Job: the starboard member of the top frame on an underwater work vehicle. It ties the crossbeams together, carries the posts and bears the buoyancy foam on its flat top.

Datum: the frame's front face, measured aft. A 10 mm end cap fills the first 10 mm; the frame ends at 1,638 mm. Aluminium crossbeams meet the inboard face, centred at 25, 494, 754, 894, 1,384 and 1,613 mm. The hoist pulls on those at 754 and 894.

Posts 6 mm thick lie on the outboard face, 50 mm from the inboard one. Their screws are at mid-height: M10 × 16 at 24, 79, 132, 1,586 and 1,614 mm, M16 × 55 at 860 and 1,284 mm. In a straight lift each M16 bolt hangs 5.6 kN.

It lives in sea water. Twelve a year.

With the crossbeams and posts 50 mm apart, a box 50 mm wide and 75 mm deep fills the gap and offers a flat face to each. I saw it from 6061-T6 with a 10 mm wall, 1,628 mm long, and drill it in a jig.

The rear M16 bolt hangs 390 mm behind the nearest hoisting beam: 5.6 kN × 390 mm = 2.2 kN·m. The peak lies at the hoisting beam's weld, where 6061-T6 yields at about 115 MPa. A 50 mm square box has 18,100 mm³ and would bear 120 MPa, with no margin there. So the rail is 25 mm deeper, all of it below: 2.2 kN·m over 35,800 mm³ is 61 MPa. I ask the end cap's designer to make the cap 25 mm deeper too, and the stern plate's designer to cut the plate back by 25 mm, to the rail's inboard face. The posts have their screws at the mid-height of a 50 mm rail, so the holes stay 25 mm below the top, 12.5 mm above the middle of this one. Welding softens the corners and a slanting pull adds load, so a proof lift has to confirm the rail.

The wall sets the fastening. An M10 × 16 screw passes 6 mm of post and fills 10 mm of thread, so no nut is needed inside a closed box. The M16 holes go through both walls and are tapped in both, which supports the hanging bolts at two places. At the brief's 860 mm, the front one would end 1 mm short of the 50 mm wide hoisting beam at 894 mm, whose weld would run into the inner thread. So I drill it at 850 mm, which leaves 11 mm for the weld. I ask the designers of the post and the skid to move the post, its bolt hole in the skid and its recess in the skid's side band 10 mm forward as well.

The model, in CadQuery:

```python
"""Starboard rail. X runs aft from a point 554 mm behind the frame's front face; Y runs outboard and Z up from the line of the screw holes, 25 mm below the rail's top."""

import cadquery as cq

STERN = 1084
BEAM = 50
BEAM_WALL = 10
RAIL_H = 75  # a square box would yield at the hoisting beam's weld
RAIL_FRONT = -554
RAIL_START = RAIL_FRONT + 10
POST_T = 6
POST_X = RAIL_FRONT - POST_T
POST_BOLTS = (30, 85, 138)
MID_POSTS_X = (296, 730)  # the first leaves 11 mm for the hoisting beam's weld
REAR_POST_BOLTS = (30, 58)


def drill(xs, d, depth):
    """Holes from the rail's outboard face."""
    return (
        cq.Workplane("XZ", origin=(0, BEAM / 2, 0))
        .pushPoints([(x, 0) for x in xs])
        .circle(d / 2)
        .extrude(depth)
    )


def side_rail():
    section = cq.Workplane("YZ", origin=(RAIL_START, 0, (BEAM - RAIL_H) / 2))  # the extra depth lies below
    length = STERN - RAIL_START
    rail = section.rect(BEAM, RAIL_H).extrude(length).edges("|X").fillet(2)
    bore = (
        cq.Workplane("YZ", origin=(RAIL_START, 0, (BEAM - RAIL_H) / 2))
        .rect(BEAM - 2 * BEAM_WALL, RAIL_H - 2 * BEAM_WALL)
        .extrude(length)
    )
    bolts = [*[POST_X + along for along in POST_BOLTS], *[STERN + POST_T - along for along in REAR_POST_BOLTS]]
    return rail.cut(bore).cut(drill(bolts, 10, BEAM_WALL)).cut(drill(MID_POSTS_X, 16, BEAM))


result = side_rail()
```
